- Floor and two ends of the battery box on a glazing robot. Separate front and rear walls close it.
- Datum: the top of two cross bars, each 30 wide and reaching 184 to each side of the middle, their centres 92 ahead of and behind the box's middle.
- Contents: two batteries, each 168 × 306 × 208 high and 30 kg, end to end across the machine; their joint lies 36 right of the middle. Beside the left one sits a fuse holder on two M5 screws, 90 apart.
- Bars: M6 threads 150 each side of the middle; M8 hold-down rods 36 to the right. The rods reach 238 above the datum.
- Lid: its skirt overlaps the rim by about 20; one M5 screw at each end, 12 below the rim.
- The batteries, sealed AGM of 12 V and 100 Ah each, can give off gas.
- Room fore and aft: 118 behind the middle, 110 ahead.
- Rain; 150 a year.

At 150 a year a folded sheet beats any tool. The tray is a U of 2 mm DC01, laser-cut and bent twice, so the floor has no seam at its ends. Without its two vent hoods it is 716 wide, 283 high and 210 long before the walls go on.

The sheet hardly carries the batteries. They are 168 wide and the gap between the bars is 154, so each battery rests over both bars, and there the floor is only pinched between them. But the bars end 184 from the middle, and the right battery's centre lies at 189, 5 beyond them. It would tip outward with 294 N × 5 mm = 1.5 N m; the hold-down at the joint, 148 in from the bars' ends, keeps it down with 10 N.

The width gives the two batteries 612, with 86 left on the left for the fuse. The height clears the rods by 45 for the cables.

The holes follow the neighbours: four of 6.6 for the M6 screws and two of 9 for the rods. Four of 6.4 take M5 clinch nuts, since 2 mm is too thin to tap for fuse and lid. Slots of 8 × 30 in both ends let gas out. At the usual 8 mA of gassing per Ah the box wants 0.05 × 12 cells × 0.8 A = 0.48 m³ of air an hour, so 28 × 0.48 = 13.4 cm² for the inlet and as much for the outlet. One slot has only 2.3, so each end has six side by side, with 13.9. The left row is the inlet, its tops 93 below the rim. Alone it would be too low, since hydrogen gathers under the lid; so the right row, the outlet, has its tops 30 below the rim, 43 above the batteries.

Against the rain each row has a hood, folded from the same sheet, welded on along its top and sides, and open only at the bottom. It stands out 16 and reaches 15 below the slots, and its mouth of 104 × 14 gives the air 14.6 cm². The right hood's top is 26 below the rim, so the lid's skirt stays clear of it.

CAD program (build123d, mm):

```python
"""Battery tray. x runs forward from a point 960 behind the box's middle, y to the left from the middle, z up from the top of the bars.
The heights among the constants count from the ground, 275 below the top of the bars."""

from build123d import *

CLEAR = {3: 3.2, 4: 4.5, 5: 5.5, 6: 6.6, 8: 9, 10: 11, 12: 13}
FRAME_Z = (139, 239)
DECK_T = 6
DECK_Z = FRAME_Z[1] + DECK_T
BOX_X = (853, 1067)
BOX_HALF = 358
BOX_TOP = 558
BOX_T = 2
BEARER, BEARER_X, BOX_SCREW_Y = 30, (868, 1052), 150
BOX_Z, BOX_MID = DECK_Z + BEARER, sum(BOX_X) / 2
BATTERY_Y = (-189, 117)
CLAMP_Y = sum(BATTERY_Y) / 2
LID_SCREW_Z = 546
VENT_Z, VENT, FUSE_AT, FUSE_SCREW = (450, 513), (8, 30), (945, 313), 45  # VENT_Z: the inlet's slots on the left, the outlet's on the right
VENT_X = [BOX_MID + 16 * k for k in (-2.5, -1.5, -0.5, 0.5, 1.5, 2.5)]
HOOD_HALF, HOOD_Z, HOOD_DEEP = 54, (-30, 19), 16  # outside of a vent hood; HOOD_Z from the middle of its slots
X = (1, 0, 0)
Y = (0, 1, 0)
Z = (0, 0, 1)


def outline(*corners):
    """A closed outline through corners (x, y) or (x, y, radius)."""
    points = [c[:2] for c in corners]
    turn = sum(a[0] * b[1] - a[1] * b[0] for a, b in zip(points, points[1:] + points[:1]))
    with BuildSketch() as s:
        Polygon(*(points if turn > 0 else points[::-1]), align=None)
        for c in corners:
            if len(c) == 3:
                fillet(s.vertices().sort_by_distance((*c[:2], 0))[0], c[2])
    return s.sketch


def panel(x0, y0, x1, y1, r=0):
    return outline(*[(x, y, r) if r else (x, y) for x, y in ((x0, y0), (x1, y0), (x1, y1), (x0, y1))])


def pad(w, h, r=0):
    return panel(-w / 2, -h / 2, w / 2, h / 2, r)


def folded(t, *line):
    """Section of folded sheet: it lies left of the line, whose corners are (x, y, inside radius)."""
    ways = [(Vector(b[:2]) - Vector(a[:2])).normalized() for a, b in zip(line, line[1:])]
    near, far = [], []
    for c, a, b in zip(line, ways[:1] + ways, ways + ways[-1:]):
        other = Vector(c[:2]) + Vector(-a.Y - b.Y, a.X + b.X) * (t / (1 + a.dot(b)))
        left = a.cross(b).Z > 0
        near.append((*c[:2], *(r + t * left for r in c[2:])))
        far.append((other.X, other.Y, *(r + t * (not left) for r in c[2:])))
    return outline(*near, *far[::-1])


def channel(width, height, t, r):
    return folded(t, (-width / 2, height), (-width / 2, 0, r), (width / 2, 0, r), (width / 2, height))


def along_x(sketch, x0, x1, mode=Mode.ADD):
    """Extrudes a sketch in (y, z)."""
    extrude(Plane.YZ.offset(x0) * sketch, x1 - x0, dir=X, mode=mode)


def along_y(sketch, y0, y1, mode=Mode.ADD):
    """Extrudes a sketch in (x, z)."""
    extrude(Plane.XZ.offset(-y0) * sketch, y1 - y0, dir=Y, mode=mode)


def holes(d, *places, way=Z):
    """Through holes."""
    with Locations(*[Plane(at, z_dir=way) for at in places or [(0, 0)]]):
        Hole(d / 2)


BOX_SCREWS = [(x, s * BOX_SCREW_Y) for x in BEARER_X for s in (1, -1)]
FUSE_SCREWS = [(FUSE_AT[0] + s * FUSE_SCREW, FUSE_AT[1]) for s in (1, -1)]

with BuildPart() as p:
    along_x(channel(2 * BOX_HALF, BOX_TOP - BOX_Z, BOX_T, BOX_T), BOX_X[0] + BOX_T, BOX_X[1] - BOX_T)
    holes(CLEAR[6], *BOX_SCREWS)
    holes(CLEAR[8], *[(x, CLAMP_Y) for x in BEARER_X])
    holes(6.4, *FUSE_SCREWS)  # for M5 clinch nuts
    holes(6.4, (BOX_MID, 0, LID_SCREW_Z - BOX_Z), way=Y)
    for s, z in zip((1, -1), VENT_Z):
        for x in VENT_X:
            along_y(Pos(x, z - BOX_Z) * pad(*VENT, 3), s * BOX_HALF - BOX_T, s * BOX_HALF + BOX_T, Mode.SUBTRACT)
        for t, mode in ((0, Mode.ADD), (BOX_T, Mode.SUBTRACT)):  # a welded hood, open only at the bottom
            hood = panel(BOX_MID - HOOD_HALF + t, z - BOX_Z + HOOD_Z[0], BOX_MID + HOOD_HALF - t, z - BOX_Z + HOOD_Z[1] - t)
            along_y(hood, *sorted((s * BOX_HALF, s * (BOX_HALF + HOOD_DEEP - t))), mode)

result = p.part
```
